- Datum: the firebox's axis, with heights measured down from the deck.
- This part is the fixed strip of deck between a grill's firebox and a folding side shelf. Trays stand partly on it, up to 8 kg.
- Below it: a 3 mm steel sheet, its top face 3 mm down, with two 9.5 mm holes 256 mm out, 90 mm in front and behind. Its flat ends 150 mm in front and behind.
- Lower housing: meets it 9 mm down and hangs from it. Its screw seats lie 22 mm down, 256 mm out, at 90 and 194 mm in front and behind; 4.2 × 16 tapping screws come from below through 3 mm floors.
- Shelf: begins 277.8 mm out, level with the deck, and folds down.
- Firebox: 224 mm radius and hot; the lid's skirt, 237 mm in radius, passes 3 mm above the deck.
- Room: 214 mm to front and rear; a control panel adjoins at the front. Its side edge runs straight out from the axis, through a point 191 mm to the side and 214 mm in front. The same part, turned round, serves on the grill's other side, so either end may meet the panel.
- Sun, rain, grease.
- 200,000 a year.

The steel sheet carries the trays over the middle 300 mm, so the top can be a plain 3 mm skin lying flat on it. At each end the skin juts 64 mm past the sheet, and as the housing only hangs there, I count on the skin alone. All 80 N at the outer edge, borne by the skin's 96 mm width where the sheet ends, make 80 × 64 = 5120 N·mm over 96 × 3² / 6 = 144 mm³, or 36 MPa; the damp material bears about 100 MPa, and half that when hot, so 3 mm is enough there too. I mould it in PA6-GF30, which stands the warmth near the firebox and holds tapping screws well.

A 9 mm lip with 1.5° of draft runs along the outer edges and meets the lower housing. The front and rear top edges have a 4 mm radius. On the firebox's side the skin ends at 234 mm radius, under the lid's skirt, and leaves a 10 mm gap to the wall for air and rain. On the shelf's side it stops 276.3 mm out, a 1.5 mm joint.

Four bosses, 8.5 mm wide at the tip with 3.1 mm pilot holes, reach down to the screw seats. The middle two pass through the sheet's 9.5 mm holes and so locate the top on the steel. No screw shows from above. Everything opens straight up and down, so the mould needs no slides.

CAD program (FreeCAD, mm):

```python
"""Wing top."""

from math import radians, tan

import FreeCAD as App
import Part
from FreeCAD import Vector

table_y = 214
joint_x, joint_gap = 277, 1.5
table_h, lip_h, wall, reveal, draft_angle = 44, 9, 3, 0.8, 1.5
wing_r = 234
boss_d = 9.5
pilot_d = 3.1
well_z = -22
wing_screws = [(256, y) for y in (-194, -90, 90, 194)]
panel_x = 191


def post(x, y, d, root, tip, taper=0.5):
    """A drafted boss or core pin, d across at its tip."""
    way = 1 if tip > root else -1
    height = abs(tip - root)
    return Part.makeCone(
        d / 2 + height * tan(radians(taper)), d / 2, height, Vector(x, y, root), Vector(0, 0, way)
    )


def table_part(inset):
    """The top's body inside the joint on the right, smaller by inset."""
    x0, x1 = 120, joint_x - joint_gap / 2 - inset
    y1 = table_y - inset
    height = lip_h - inset
    draft = height * tan(radians(draft_angle))
    # a wedge narrows along its y, so it is stood up to narrow along z
    body = Part.makeWedge(
        x0, 0, -y1, -y1 + draft, x0 + draft,
        x1, height, y1, y1 - draft, x1 - draft,
    )
    body.rotate(Vector(0, 0, 0), Vector(1, 0, 0), 90)
    body.translate(Vector(0, 0, -lip_h))
    edges = [
        e for e in body.Edges
        if e.BoundBox.ZMin > -inset - 0.1 and e.BoundBox.YLength < 0.1
    ]
    return body.makeFillet(4 - inset, edges)


def wing_plan():
    """Trims a wing to the bowl and to the control panel."""
    bowl = Part.makeCylinder(wing_r, 4 * table_h, Vector(0, 0, -2 * table_h))
    # keeps the cylinder's seam off the wing
    bowl.rotate(Vector(0, 0, 0), Vector(0, 0, 1), 180)
    z = -lip_h - table_h
    outline = Part.makePolygon([
        Vector(reveal, 0, z),
        Vector(2 * panel_x + reveal, -2 * table_y, z),
        Vector(2 * panel_x + reveal, 2 * table_y, z),
        Vector(reveal, 0, z),
    ])
    return Part.Face(outline).extrude(Vector(0, 0, 2 * table_h)).cut(bowl)


def screwed_top(screws):
    top = table_part(0).cut(table_part(wall))
    for x, y in screws:
        top = top.fuse(post(x, y, boss_d - 1, -wall, well_z))
    for x, y in screws:
        top = top.cut(post(x, y, pilot_d, well_z, -wall))
    return top


result = screwed_top(wing_screws).common(wing_plan()).removeSplitter()
Part.show(result)
```
